On a gear unit's shaft, 36.04 mm in diameter, a bronze wheel with a 52 mm hub has to be held 10 mm away from a ball bearing. The bearing's inner ring is 38.2 mm across at its face, and just outside it sits a seal that stands still while the ring turns. Design the part that keeps this distance and passes the wheel's end thrust of about 200 N to the ring, in gear oil. It goes on by hand after the wheel has been pressed home, and the line needs 400 a year.

A plain sleeve would keep the distance, but one thick enough to seat well on the hub would rub on the bearing's seal. So the outside is 42 mm for most of the length, and tapers over the last 2 mm to 37.9 mm, just inside the ring's 38.2 mm.

That small end still has an area of π/4 × (37.9² - 36.1²) = 105 mm², so 200 N presses with only 2 MPa.

The bore is 36.1 mm, 0.06 mm loose on the shaft, so it slides on by hand. I turn it from C45 tube and face it to 10 mm. It needs no hardening or grinding, as it turns with both neighbours.

The model, in CadQuery:

```python
"""Wheel spacer. Between the left bearing's inner ring, at z = 0, and the worm wheel."""

import cadquery as cq

WORM_X = -171.5
WHEEL_BEARING = (30, 55, 13)  # 6006
CASE_LEFT_X = -209.5
WHEEL_HUB_L = 30
WHEEL_BORE = 36
SPACER_D = 42

length, bore = WORM_X - WHEEL_HUB_L / 2 - CASE_LEFT_X - WHEEL_BEARING[2], WHEEL_BORE / 2 + 0.05

# The section (radius, z) of a piece that is round about z.
half_section = [(bore, 0), (bore + 0.9, 0), (SPACER_D / 2, 2), (SPACER_D / 2, length), (bore, length)]
spacer = cq.Workplane("XZ").polyline(half_section).close().revolve(360, (0, 0), (0, 1))

result = spacer
```
